A robot's upper arm is a tube, 85 mm outside, and each end needs a piece that connects it to a joint. From the joint's mating face as zero, the tube begins at 38; it is bored to 79 mm for a depth of 22.5, with a 4 mm cross hole 11 mm from its end. The joint has a recess of 109 mm diameter, 5 deep, a lip 115 mm across, and ten loose M4 screws with 8 mm washers on a 97 mm circle. A 4 mm thick spanner has to reach them from outside. A sliding ring of 111.3 mm bore and 8.2 mm length then covers that gap, with a 6.5 mm wide rubber band behind it. After the twist an M2.5 index screw goes in through the lip, 2.5 mm above the mating face, and ends 2 mm inside the recess's wall. Seen from the tube and counted anticlockwise from the side opposite its cross hole, the index screw stands at 7 deg and the first M4 at 18. Four wires pass down the middle. An emergency stop puts 300 N m on it. 200 a year.

Everything here is round about one axis, so it is turned from a 6061 billet; the keyholes and an index slot are milled.

A 5 mm keyhole flange takes the loose M4 screws with a twist. Behind it the body shrinks to 77 mm for 7 mm of length, which is the spanner's gap. Then comes a neck of 111 mm, 8 mm long, for ring and band, and a collar at 115 mm that blends down to the tube's 85.

The tube slides over a spigot 22 mm long, 0.06 mm smaller in radius to leave room for adhesive. Bonded over 5450 mm2, it sees 300000 / (39.4 x 5450) = 1.4 MPa if the whole stop comes as twist. A reamed hole at 49 mm takes a pin that clocks the tube and backs up the bond.

The bore is 60 mm through the flange, and the spigot's wall is 3.5 mm, so the wires have plenty of room.

CAD program (build123d, mm):

```python
"""Upper arm end."""

import math
from types import SimpleNamespace as Sizes
from typing import NamedTuple
from build123d import *

PITCH = {2: 0.4, 2.5: 0.45, 3: 0.5, 4: 0.7, 5: 0.8, 6: 1, 8: 1.25, 12: 1.75, 16: 1.5}
TAP_DRILL = {2: 1.6, 2.5: 2.05, 3: 2.5, 4: 3.3, 5: 4.2, 6: 5, 8: 6.8, 12: 10.2, 16: 14.5}
CLEAR = {2: 2.4, 3: 3.4, 4: 4.5, 5: 5.5, 6: 6.6, 8: 9, 12: 13}
BOND = 0.06
LEAD = 0.5
LARGE = Sizes(name="Large", barrel=58.5, branch=57.5, room=54.5, out=78, side=62.5, top=73, rim=44, cap_r=58, cap_wall=2.5, blend=4.5,
              flange_r=54.5, ring=97, screw=4, screw_long=14, ring_tap=11.6, washer=(8, 0.8), keyhole=8.5, twist=9, gap=7, root_r=38.5, band=6.5, tighten=4,
              hub_r=16, rib=3, sector=(19, 43.5), corner=3.5, pocket=(5, 12), slot=10,
              bearing=(20, 85, 16), race_d=62, out_count=8, out_bolts=50, out_screw=(8, 20), cup_bolts=30, cup_screw=(8, 12), dowel=(5, 12), dowels=(50, 32),
              cup_d=62, cup_boss=(40, 3), bulkhead=22, spline=(85, 10), bolts=75, ties=16, tie=(4, 50),
              stator=(94, 57, 20), coil=(83, 60, 5), rotor=(56, 32), ball=(25, 37, 7), ball_split=29, collar_d=28, seal=(32, 4), boss_d=44,
              shaft_end=24, tube=(16, 1.5), tube_ball=(15, 21, 4), ring_hub=21, deck=31, flange_bolts=101, pillar_r=49.5, star_r=24, star_hub=16, board_r=53.5, board_hole=18, spread=1.5,
              wire=2.6, loop=14, phase=(1.9, 5.08), phase_r=39, slip=3, torque=(120, 200), speed=150, size=25, motor="94 x 20, 48 V, 1.8 N m, 12 A", grams=(320, 300, 190, 60, 155, 620, 190))
SMALL = Sizes(name="Small", barrel=38.5, branch=37.5, room=35, out=61.5, side=41, top=57, rim=31, cap_r=37.2, cap_wall=2.2, blend=3,
              flange_r=35, ring=60, screw=3, screw_long=10, ring_tap=6.2, washer=(6, 0.5), keyhole=6.8, twist=12, gap=6, root_r=21.5, band=6, tighten=1.3,
              hub_r=9, rib=2, sector=(11.5, 26), corner=2.2, pocket=(3, 9), slot=8,
              bearing=(11, 55, 14), race_d=35, out_count=6, out_bolts=26, out_screw=(4, 16), cup_bolts=17, cup_screw=(4, 8), dowel=(3, 10), dowels=(26, 18.5),
              cup_d=35, cup_boss=(23, 2.5), bulkhead=17.5, spline=(50, 6), bolts=44, ties=8, tie=(3, 40),
              stator=(52, 31, 13), coil=(48, 33, 4), rotor=(30, 20), ball=(15, 24, 5), ball_split=18, collar_d=17.5, seal=(21, 3), boss_d=29,
              shaft_end=14, tube=(8, 1.2), tube_ball=(7, 11, 3), ring_hub=13, deck=23, flange_bolts=61, pillar_r=29, star_r=14, star_hub=10, board_r=33, board_hole=9, spread=1,
              wire=1.5, loop=8.8, phase=(1.2, 3.5), phase_r=20, slip=0.4, torque=(14, 35), speed=180, size=14, motor="52 x 13, 48 V, 0.2 N m, 3 A", grams=(135, 75, 40, 20, 30, 135, 40))
RIM_SLANT = 15
COUPLING = Sizes(screws=10, first=18, flange=5, play=0.12, index=7, index_screw=2.5, index_long=5, index_slot=(2.6, 3), neck=2, ring_play=0.3, ring_lap=1.5)
RACE_STEP = 2.5
REAR_T = 7
ON_DECK = Sizes(boss=4, star=4.5, star_t=4, pin=6.6, motor_ring=9, output_ring=12, ring_t=2, set_screw=15.4, tube=17.2, board=18)  # heights over the rear flange
BOARD_T = 1.6
CAP_BOSS = 5.4
UPPER_TUBE = (85, 79)
LINK_PIN = Sizes(d=4, long=6, inset=11, sunk=0.3)  # clocks each bonded end to its tube and backs up the bond
UPPER_END = Sizes(joint=LARGE, tube=UPPER_TUBE, collar=26, cone=38, blend=12, spigot=22, bore=60)
for j in (LARGE, SMALL):
    j.neck_r = j.branch - COUPLING.neck
    j.slider = (COUPLING.flange + COUPLING.ring_play, COUPLING.flange + j.gap + COUPLING.ring_lap)  # heights from the mating face
    j.neck_top = j.slider[1] + j.band
    j.hub = COUPLING.flange + j.gap - RACE_STEP
    j.end = -j.out + COUPLING.flange + j.gap
    j.cup_z = j.end + j.bearing[2]
    j.spline_z = j.cup_z + j.bulkhead
    j.front_z = j.spline_z + j.spline[1]
    j.front_top = -j.coil[2] + 1
    j.shoulder = j.deck - REAR_T
    j.rear_ball_z = j.deck + ON_DECK.boss - 1 - j.ball[2]
    j.shaft_bore = j.tube[0] + 1.5
    j.pilot_top = j.hub + 6
    j.shaft_top = j.deck + ON_DECK.motor_ring + ON_DECK.ring_t
    j.board_z = j.deck + ON_DECK.board
    j.cap_pillar = round(j.top - CAP_BOSS - j.board_z - BOARD_T)
    j.slot_floor = j.stator[0] / 2 + 2.5
    j.port = Location(Plane((j.side, 0, 0), x_dir=(0, 0, 1), z_dir=(1, 0, 0)))
    j.rim_plane = Plane((0, 0, j.rim)).rotated((0, -RIM_SLANT, 0))
UP = (0, 0, 1)


class Holes(NamedTuple):
    """A pattern of like holes, entered from the side that `up` points to. A tapped hole's depth is that of its thread."""
    at: list
    d: float
    depth: float
    kind: str = "drill"  # drill, ream or tap
    up: tuple = UP
    blind: bool = False
    sink: float = 0
    counterbore: tuple = ()
    pitch: float = 0

    @property
    def lead(self):
        return self.pitch or PITCH[self.d]

    @property
    def core(self):
        if self.kind == "ream":
            return math.floor(2 * self.d - 0.2) / 2 if self.d > 13 else round(self.d - 0.2, 1)
        return self.d if self.kind == "drill" else self.d - self.pitch if self.pitch else TAP_DRILL[self.d]

    @property
    def drilled(self):
        return self.depth + self.blind * (2 * self.lead if self.kind == "tap" else self.kind == "ream")


def drill(*patterns):
    """Cuts hole patterns into the part that is being built."""
    for h in patterns:
        with Locations(*[Plane(p, z_dir=h.up) for p in h.at]):
            if h.counterbore:
                CounterBoreHole(h.d / 2, h.counterbore[0] / 2, h.counterbore[1], h.depth)
            elif h.sink:
                CounterSinkHole(h.d / 2, h.sink / 2, h.depth, 90)
            else:
                Hole(h.d / 2, h.depth)
            if h.drilled > h.depth:
                Hole(h.core / 2, h.drilled)


def polar(r, angle):
    return r * math.cos(math.radians(angle)), r * math.sin(math.radians(angle))


class Round(float):
    """A radius at a corner, where a plain number would be a chamfer."""


def chamfered(points):
    """The corners of an outline; a corner's third number is its chamfer."""
    out = []
    for before, (r, z, *c), after in zip(points[-1:] + points[:-1], points, points[1:] + points[:1]):
        c = [size for size in c if not isinstance(size, Round)]
        for other in (before, after) if c else ():
            t = c[0] / math.dist((r, z), other[:2])
            out.append((r + (other[0] - r) * t, z + (other[1] - z) * t))
        out += [] if c else [(r, z)]
    return out


def section(points):
    """Half the section of a round piece, from its (radius, z) corners."""
    with BuildSketch(Plane.XZ) as half:
        Polygon(*chamfered(points), align=None)
        for r, z, *size in points:
            if size and isinstance(size[0], Round):
                fillet(half.vertices().sort_by_distance((r, z, 0))[0], size[0])
    return half.sketch


def keyhole(j, angle):
    """The screw's head passes the round end; a twist brings it over the slot."""
    with BuildSketch() as hole:
        with BuildLine(mode=Mode.PRIVATE) as path:
            CenterArc((0, 0), j.ring / 2, angle, j.twist)
        SlotArc(path.wire(), CLEAR[j.screw])
        with Locations(polar(j.ring / 2, angle + j.twist)):
            Circle(j.keyhole / 2)
    return hole.sketch


def index_slot(j):
    wide, deep = COUPLING.index_slot
    with BuildSketch() as slot:
        with Locations(Rot(0, 0, COUPLING.index) * Pos(j.flange_r, 0)):
            SlotOverall(2 * deep + wide / 2, wide)
    return slot.sketch


def flange_cuts(j):
    with BuildSketch() as cuts:
        for k in range(COUPLING.screws):
            add(keyhole(j, COUPLING.first + 360 * k / COUPLING.screws))
        add(index_slot(j))
    return cuts.sketch


def keyed_flange(j, profile, *holes):
    with BuildPart() as flange:
        revolve(section(profile), Axis.Z)
        extrude(flange_cuts(j), COUPLING.flange, dir=UP, mode=Mode.SUBTRACT)
        drill(*holes)
    return flange.part


def link_end_profile(e):
    """Keyhole flange, spanner gap, neck for the slider ring, collar, and the spigot that is bonded into the tube."""
    j, t, spigot = e.joint, COUPLING.flange, (e.tube[1] - 2 * BOND) / 2
    r = j.flange_r - COUPLING.play / 2
    return [(e.bore / 2, 0, LEAD), (r, 0, LEAD), (r, t), (j.root_r, t), (j.root_r, t + j.gap), (j.neck_r, t + j.gap), (j.neck_r, j.neck_top), (j.branch, j.neck_top), (j.branch, e.collar, Round(e.blend)),
            (e.tube[0] / 2, e.cone), (spigot, e.cone), (spigot, e.cone + e.spigot, 1), (spigot - 3.5, e.cone + e.spigot, LEAD), (spigot - 3.5, j.neck_top), (e.bore / 2, j.neck_top)]


def spigot_pin_hole(e):
    return Holes([(-e.tube[1] / 2, 0, e.cone + LINK_PIN.inset)], LINK_PIN.d + 0.03, 4.5, "ream", (-1, 0, 0))


result = keyed_flange(LARGE, link_end_profile(UPPER_END), spigot_pin_hole(UPPER_END))
```
